This plate is the floor of a small four-rotor aircraft's body. Arms, legs, battery and decks all fasten to it. Datum: plate centre, x forward.

- Four arm brackets on the diagonals: M2.5 screws at radii 68.5 and 88.5 mm, 9 mm to each side.
- Two legs: M3 screws at (±8, ±52.4) and (±8, ±67.4).
- Eight deck standoffs: M3 at (±45, ±40) and (±63, ±40).
- Circuit board above: M2.5 on a 45 mm square. Its two power plugs, 10.2 x 5.2 mm, pass down at (0, ±33).
- Four walls, 1.5 mm thick, centred 71.25 mm from the centre, each with 10 mm tabs at ±24 mm.
- Two 20 mm straps at x = ±40 round a 750 g battery, 48 mm wide, below.
- Folded arms occupy the diagonals beyond 98 mm.
- Each leg brings 63 N m in a hard landing; each arm 3.6 N m in flight.
- Low mass; 200 a year.

The leg moments decide the plate. I use 7075-T6, with a yield of about 500 MPa, at 4 mm. Bending stress goes with the square of thickness, so 2.5 mm would see 2.6 times as much. The strap slots leave 100 mm of the plate's width, and there 63 N m on a 2.5 mm plate alone would give 6 x 63000 / (100 x 2.5²) = 605 MPa: it would yield in a hard landing. 4 mm gives 236 MPa, and 422 MPa even if the 56 mm between the slots took it all. There is a higher local peak at the edge of the leg fastening, to be tested. The plate weighs 243 g, 91 g more than at 2.5 mm.

In the program FLOOR_Z, the plate's upper face, is at 254, which keeps the underside at 250. With the upper face at 252.5 the leg holes would lie 0.7 mm further out. I ask the designers of the arm brackets, walls and circuit board to set them 1.5 mm higher than on a 2.5 mm plate, and the arms and roof with them. The screws into legs, arm brackets and standoffs are 10 mm long, which leaves 6 mm for the thread.

Everything else is flat and full of holes, so the plate is laser-cut in one pass and needs no machining after it. The outline is a 152 mm square with its corners cut 95 mm from the centre, which leaves 3 mm to the folded arms. Its outer corners are rounded to 6 mm.

Screw holes are 2.7 mm for M2.5 and 3.2 mm for M3. The wall slots are 1.8 mm wide for 1.5 mm tabs, and their round ends lie beyond the tab's width, so square tabs drop in. Strap slots are 24 x 3 mm. The plug openings are 3 mm larger than the plugs each way, with round corners.

CAD program (CadQuery, mm):

```python
"""Bottom plate."""

import math
import cadquery as cq

FLOOR_T = 4  # the bottom plate roots the legs, and bears 63 N m from each in a landing at 1.6 m/s on a slippery floor
CLEAR = {2.5: 2.7, 3: 3.2}
BODY_W = 152
BODY_CORNER = 95
FLOOR_Z = 254  # rises with FLOOR_T: the height of the underside places the leg holes
BOTTOM_Z = FLOOR_Z - FLOOR_T
WALL_AT = 71.25
WALL_TABS = (-24, 24)
TAB_W = 10
TAB_SLOT = 1.8
ARM_BEARINGS = (-45, 45, 135, 225)
PIVOT_R = 104.5
BRACKET_SCREWS = [(x, y) for x in (-36, -16) for y in (-9, 9)]
SKID_Y = 168
LEG_LEAN = 25
SLEEVE_D = 30
SKID_Z = SLEEVE_D / 2
LEG_SPAN = (BOTTOM_Z - SKID_Z) / math.cos(math.radians(LEG_LEAN))
LEG_Y = SKID_Y - LEG_SPAN * math.sin(math.radians(LEG_LEAN))
LEG_SCREWS = [(x, y) for x in (-8, 8) for y in (-9, 6)]
STANDOFFS = [(x, y) for y in (-40, 40) for x in (-63, -45, 45, 63)]
SLOT_W = 3
BATTERY = (145, 48, 43)
STRAP_X = 40
STRAP_W = 20
PDB_PATTERN = 45
PDB_HOLES = [(x * PDB_PATTERN / 2, y * PDB_PATTERN / 2) for y in (-1, 1) for x in (-1, 1)]
SUPPLY_OUTLETS = ((0, -33), (0, 33))
XT30 = (10.2, 5.2, 6, 0.65, 5, 2)


def quarters(x, y):
    return [(i * x, j * y) for j in (-1, 1) for i in (-1, 1)]


def corner_places(places):
    """Points of the hinge's frame, at all four corners of the body."""
    return [
        (
            (PIVOT_R + x) * math.cos(math.radians(a)) - y * math.sin(math.radians(a)),
            (PIVOT_R + x) * math.sin(math.radians(a)) + y * math.cos(math.radians(a)),
        )
        for a in ARM_BEARINGS
        for x, y in places
    ]


def leg_places():
    return [(side * x, side * (y - LEG_Y)) for side in (1, -1) for x, y in LEG_SCREWS]


def tab_slots(at, tabs):
    """The slots for four walls that stand in a square."""
    length = TAB_W + 0.1 + TAB_SLOT
    return (
        cq.Workplane("XY")
        .pushPoints([(x, y) for x in (-at, at) for y in tabs])
        .slot2D(length, TAB_SLOT, 90)
        .extrude(FLOOR_T)
        .pushPoints([(x, y) for y in (-at, at) for x in tabs])
        .slot2D(length, TAB_SLOT)
        .extrude(FLOOR_T)
    )


def centre_plate():
    corners = (
        cq.Workplane("XY")
        .transformed(rotate=(0, 0, 45))
        .rect(2 * BODY_CORNER, 2 * BODY_CORNER)
        .extrude(FLOOR_T)
    )
    return (
        cq.Workplane("XY")
        .rect(BODY_W, BODY_W)
        .extrude(FLOOR_T)
        .intersect(corners)
        .edges("|Z")
        .fillet(6)
        .pushPoints(corner_places(BRACKET_SCREWS))
        .circle(CLEAR[2.5] / 2)
        .cutBlind(FLOOR_T)
        .cut(tab_slots(WALL_AT, WALL_TABS))
    )


# for the 12 V plugs and the straps
outlets = (
    cq.Workplane("XY")
    .pushPoints(SUPPLY_OUTLETS)
    .rect(XT30[0] + 3, XT30[1] + 3)
    .extrude(FLOOR_T)
    .edges("|Z")
    .fillet(3)
)
straps = (
    cq.Workplane("XY")
    .pushPoints(quarters(STRAP_X, (BATTERY[1] + SLOT_W) / 2))
    .slot2D(STRAP_W + 4, SLOT_W)
    .extrude(FLOOR_T)
)

plate = (
    centre_plate()
    .pushPoints(STANDOFFS + leg_places())
    .circle(CLEAR[3] / 2)
    .cutBlind(FLOOR_T)
    .pushPoints(PDB_HOLES)
    .circle(CLEAR[2.5] / 2)
    .cutBlind(FLOOR_T)
    .cut(outlets)
    .cut(straps)
)

result = plate
```
